660,000 of these laminations are needed a year, for the 77 mm stator core of a servo motor. All positions count from the shaft's axis. The core is shrunk into a housing bored to 129.8 mm, and a 4 mm pin at radius 65 and 200° keys it against 27 N m. Inside turns a six-pole rotor, 72.8 mm across, that wants 0.6 mm of air and sends about 0.95 T across it, alternating at 200 Hz. Nine coils of 25 turns of 1.5 mm wire, one to a tooth, are laid by a needle 2.8 mm thick. Insulators at both ends locate by three 3.6 mm pegs at radius 58, at 0°, 120° and 240°. The loose sheets must be stacked in line and joined before winding.

At 200 Hz eddy losses count. They grow with the square of thickness, so 0.5 mm sheet would double those of 0.35 mm. The number needed pays for a progressive die.

The sheet is 130 mm across with a 74 mm bore. Each tooth gathers the flux of 25.8 mm of that bore. At 14 mm wide it carries 0.95 × 25.8 / 14 = 1.75 T, close to what the steel takes, so a thinner tooth would saturate. The slot mouths are 3.2 mm, which passes the needle with 0.2 mm on each side.

Three 4 mm holes line up the sheets on stacking pins and later take the insulators' pegs. Three half-round grooves in the rim keep the weld beads below the shrink fit, and a fourth takes the key pin. All of these lie behind teeth, where the ring is 12 mm wide, and not behind slots, where it is under 9 mm.

The part in FreeCAD (millimetres):

```python
"""Stator sheet."""

import math
import FreeCAD as App
import Part
from FreeCAD import Vector

LOCK_A = 200
LOCK_D = 4
STATOR_D = 130
STATOR_BORE = 74
STATOR_SHEET = 0.35
TEETH, TOOTH_W, TOOTH_ROOT, SLOT_MOUTH, TIP_BACK = 9, 14, 53, 3.2, 39.5
PEG_R = 58
PEG_D = 4
WELD_NOTCH_D = 4


def polar(r, degrees):
    return r * math.cos(math.radians(degrees)), r * math.sin(math.radians(degrees))


def rounded(corners):
    """A flat face through corners (x, y, radius)."""
    points = [Vector(x, y, 0) for x, y, radius in corners]
    edges = []
    last = points[0]  # the first corner is sharp
    for i in range(1, len(points)):
        corner, radius = points[i], corners[i][2]
        if not radius:
            edges.append(Part.LineSegment(last, corner).toShape())
            last = corner
            continue
        back = (points[i - 1] - corner).normalize()
        ahead = (points[(i + 1) % len(points)] - corner).normalize()
        half = back.getAngle(ahead) / 2
        start = corner + back * (radius / math.tan(half))
        middle = corner + (back + ahead).normalize() * (radius / math.sin(half) - radius)
        end = corner + ahead * (radius / math.tan(half))
        edges.append(Part.LineSegment(last, start).toShape())
        edges.append(Part.Arc(start, middle, end).toShape())
        last = end
    edges.append(Part.LineSegment(last, points[0]).toShape())
    return Part.Face(Part.Wire(edges))


LOCK = [polar(STATOR_D / 2, LOCK_A)]
PEGS = [polar(PEG_R, a) for a in (0, 120, 240)]
TOOTH_PITCH = 360 / TEETH
HALF_PITCH = TOOTH_PITCH / 2
SLOT_TIP_R, SLOT_ROOT_R, SLOT_MIDDLE_R = 0.7, 1, 3


def slot_side(inset=0):
    """One side of the slot on +x: a point of the flank for a given x, the root corner, and the middle of the floor."""
    flank, floor = TOOTH_W / 2 + inset, TOOTH_ROOT - inset
    c, s = polar(1, HALF_PITCH)
    return lambda x: (x, (x * s - flank) / c), (floor * c + flank * s, floor * s - flank * c), (floor / c, 0)


def slot_corners():
    flank, root, middle = slot_side()
    side = [(STATOR_BORE / 2 - 2, SLOT_MOUTH / 2, 0), (TIP_BACK, SLOT_MOUTH / 2, 0.4), (*flank(TIP_BACK), SLOT_TIP_R), (*root, SLOT_ROOT_R)]
    return [(x, -y, r) for x, y, r in side] + [(*middle, SLOT_MIDDLE_R)] + side[::-1]


def holes(diameter, places):
    return [Part.makeCylinder(diameter / 2, STATOR_SHEET, Vector(x, y, 0)) for x, y in places]


sheet = Part.makeCylinder(STATOR_D / 2, STATOR_SHEET)
sheet = sheet.cut(Part.makeCylinder(STATOR_BORE / 2, STATOR_SHEET))

slot = rounded(slot_corners()).extrude(Vector(0, 0, STATOR_SHEET))
for i in range(TEETH):
    sheet = sheet.cut(slot.rotated(Vector(0, 0, 0), Vector(0, 0, 1), HALF_PITCH + i * TOOTH_PITCH))

cuts = holes(PEG_D, PEGS)  # for the stacking pins, then the insulators' pegs
cuts += holes(WELD_NOTCH_D, [polar(STATOR_D / 2, 2 * HALF_PITCH + a) for a in (0, 120, 240)])  # grooves for the welds
cuts += holes(LOCK_D, LOCK)
for tool in cuts:
    sheet = sheet.cut(tool)

result = sheet.removeSplitter()
Part.show(result)
```
